Standard microplates, 14.35 mm high, sit in a nest whose seat is 30 mm above its foot. The dispensing tips over it go no lower than 61.5 mm above the deck, and should then clear the plate by 1 to 1.5 mm. This part lifts the nest to suit, and is taken out for deep plates, when the nest goes straight onto the deck. From the nest's centre, the deck has two 4 mm pins, 4 mm proud, at ±35, 0. It has M3 threads 5.8 mm deep for the nest at -35, -25 and 35, 25, and others for this part at -35, 25 and 35, -25. The nest's foot is 144 x 98 mm and must find the same pins and threads on top of this part. Reagents get spilled on it. We need 60 a year.

The height follows from the tips: 61.5 - 30 - 14.35 leaves 17.15 mm, so a 16 mm riser gives a gap of 1.15. Its two faces set the plate's level, which suits a block milled from 6061 and anodised against reagents.

Underneath, two 4.04 mm holes, 4.5 deep, slip over the deck's pins. Right above them, 3.98 mm holes, 6 deep, hold pressed-in pins for the nest. That leaves 5.5 mm of metal between the two, and the nest keeps its place with or without the riser.

The riser's own M3 x 16 screws sit on the other diagonal, in counterbores 5 mm deep, so their heads lie under the nest and 5 mm of thread reaches the deck. The nest's threads are blind.

At 137 x 90 mm with R5 corners it stays inside the nest's outline.

The model, in build123d:

```python
"""Riser."""

from dataclasses import dataclass
from build123d import *

UP = (0, 0, 1)
DOWN = (0, 0, -1)
RIGHT = (1, 0, 0)
SIDES = (-1, 1)
ON_BASE = (Align.CENTER, Align.CENTER, Align.MIN)
CUT = Mode.SUBTRACT
RISER = (137, 90, 16)
NEST_SCREWS, RISER_SCREWS, NEST_PINS = ([(s * 35, s * y) for s in SIDES] for y in (25, -25, 0))
NEST_PIN_H = 4
PITCH = {1.6: 0.35, 2: 0.4, 2.5: 0.45, 3: 0.5, 4: 0.7, 5: 0.8}
CLEARANCE = {1.6: 1.8, 2: 2.2, 2.5: 2.9, 3: 3.4, 4: 4.5, 5: 5.5}
COUNTERBORE = {2.5: 4.8, 3: 6.4, 4: 7.5, 5: 9.5}
COUNTERSINK, LEAD_IN = 2.24, 0.3
PRESS = -0.02
SLIP = 0.04


@dataclass
class Holes:
    """Like holes that start at places and run along way. kind: drilled, reamed or bored (size is the diameter); tapped, clear, counterbored or countersunk (size is the screw's)."""
    kind: str
    size: float
    places: list
    way: tuple
    depth: float
    blind: bool = False
    seat: float = 0
    fine: float = 0
    narrow: float = 0  # a counterbore's diameter, where the wall has no room for the usual one

    @property
    def pitch(self):
        return self.fine or PITCH[self.size]

    @property
    def bore(self):
        if self.kind == "tapped":
            return round(self.size - self.pitch, 2)
        return CLEARANCE[self.size] if self.kind in ("clear", "counterbored", "countersunk") else self.size

    @property
    def drilled(self):
        return self.depth + (3 * self.pitch if self.kind == "tapped" and self.blind else 0)

    @property
    def mouth(self):
        return {"tapped": self.size, "counterbored": self.narrow or COUNTERBORE.get(self.size), "countersunk": COUNTERSINK * self.size,
                "reamed": self.size + 2 * LEAD_IN, "bored": self.size + 2 * LEAD_IN}.get(self.kind, self.bore)

    def seats(self, sunk=None):
        """Where the heads bear, z out of the hole."""
        return [facing(Vector(p) + Vector(self.way) * (self.seat if sunk is None else sunk), -Vector(self.way)) for p in self.places]


def facing(place, way):
    """A place whose z points along way; its x stays level."""
    way = Vector(way)
    return Plane(place, x_dir=RIGHT if abs(way.Z) > 0.5 else Vector(UP).cross(way), z_dir=way).location


def drill(table):
    for holes in table.values():
        with Locations(*[facing(p, holes.way) for p in holes.places]):
            Cylinder(holes.bore / 2, holes.drilled, align=ON_BASE, mode=CUT)
            if holes.kind in ("tapped", "counterbored"):
                Cylinder(holes.mouth / 2, holes.seat or holes.depth, align=ON_BASE, mode=CUT)
            elif holes.mouth > holes.bore:
                Cone(holes.mouth / 2, holes.bore / 2, (holes.mouth - holes.bore) / 2, align=ON_BASE, mode=CUT)


def at_z(points, z, origin=(0, 0)):
    return [(origin[0] + x, origin[1] + y, z) for x, y in points]


BLIND_THREAD = 5.8
PIN_SEAT = 6
RISER_HOLES = {
    "screws": Holes("counterbored", 3, at_z(RISER_SCREWS, RISER[2]), DOWN, RISER[2], seat=5),
    "nest": Holes("tapped", 3, at_z(NEST_SCREWS, RISER[2]), DOWN, BLIND_THREAD, blind=True),
    "nest pins": Holes("reamed", 4 + PRESS, at_z(NEST_PINS, RISER[2]), DOWN, PIN_SEAT, blind=True),
    "pins": Holes("reamed", 4 + SLIP, at_z(NEST_PINS, 0), UP, NEST_PIN_H + 0.5, blind=True),
}

with BuildPart() as riser:
    with BuildSketch():
        RectangleRounded(*RISER[:2], 5)
    extrude(amount=RISER[2])
    drill(RISER_HOLES)

result = riser.part
```
